A switch lever 6 mm thick turns on a hardened steel pin of 2.92 mm, and needs a bearing on each side; this is that bearing, used in pairs. Both share the lever's reamed 5 mm hole. Measured from the lever's mid-plane, the frame's ears stand at 17 mm, and the pair must keep the lever centred between them. Rollers 11 mm across travel with the lever, their axis 13.5 mm from the pin's, starting 3.2 mm from the mid-plane. Above the pin, from 5.5 to 8 mm, a visible plate has a notch 9.6 mm wide and 12 mm long, which the bearings should fill. The worst push on the handle loads the pin with 220 N, half on each bearing. 8,000 a year, run dry indoors.

Brass runs well on hardened steel without oil, and C360 turns cleanly. Spigot and bore are cut in one chucking so that they share an axis, and are masked when the rest is nickel-plated.

The spigot is 5.03 mm, a 0.03 mm press fit, with a 0.3 mm lead-in. At 2.9 mm long, two of them leave 0.2 mm between their ends inside the lever.

A flange of 15 mm steadies the boss against the lever and fills the plate's notch. The rollers come within 8 mm of the pin's axis, so 7.5 mm of radius clears them by 0.5 mm. It is 1.3 mm thick, which leaves 0.5 mm at each side of the notch.

The 5 mm sleeve ends 16.8 mm from the mid-plane, 0.2 mm short of the ear. If all 110 N came at its end, its root would see 110 × 12.5 / 10.7 mm³ = 130 MPa.

The model, in CadQuery:

```python
"""Lever boss. The lever's bearing on the pivot pin, which also centres it between the frame's ears; its flange shows in the plate's notch. z = 0 is the lever's side face, 3 mm from its mid-plane, and +z points to the ear."""

import cadquery as cq

PIVOT_D = 3
BOSS_D, BOSS_T, BOSS_SLEEVE_D, BOSS_L = 15, 1.3, 5, 13.8
BOSS_SEAT_D, BOSS_SEAT_L, BOSS_TIGHT, LEAD_IN = 5, 2.9, 0.03, 0.3  # each boss has a spigot that is pressed into the lever

boss = (
    cq.Workplane("XY")
    .circle((BOSS_SEAT_D + BOSS_TIGHT) / 2)
    .extrude(-BOSS_SEAT_L)
    .faces("<Z")
    .edges()
    .chamfer(LEAD_IN)
    .faces(">Z")
    .workplane()
    .circle(BOSS_D / 2)
    .extrude(BOSS_T)
    .faces(">Z")
    .workplane()
    .circle(BOSS_SLEEVE_D / 2)
    .extrude(BOSS_L - BOSS_T)
    .faces(">Z")
    .workplane()
    .hole(PIVOT_D)
)

result = boss
```
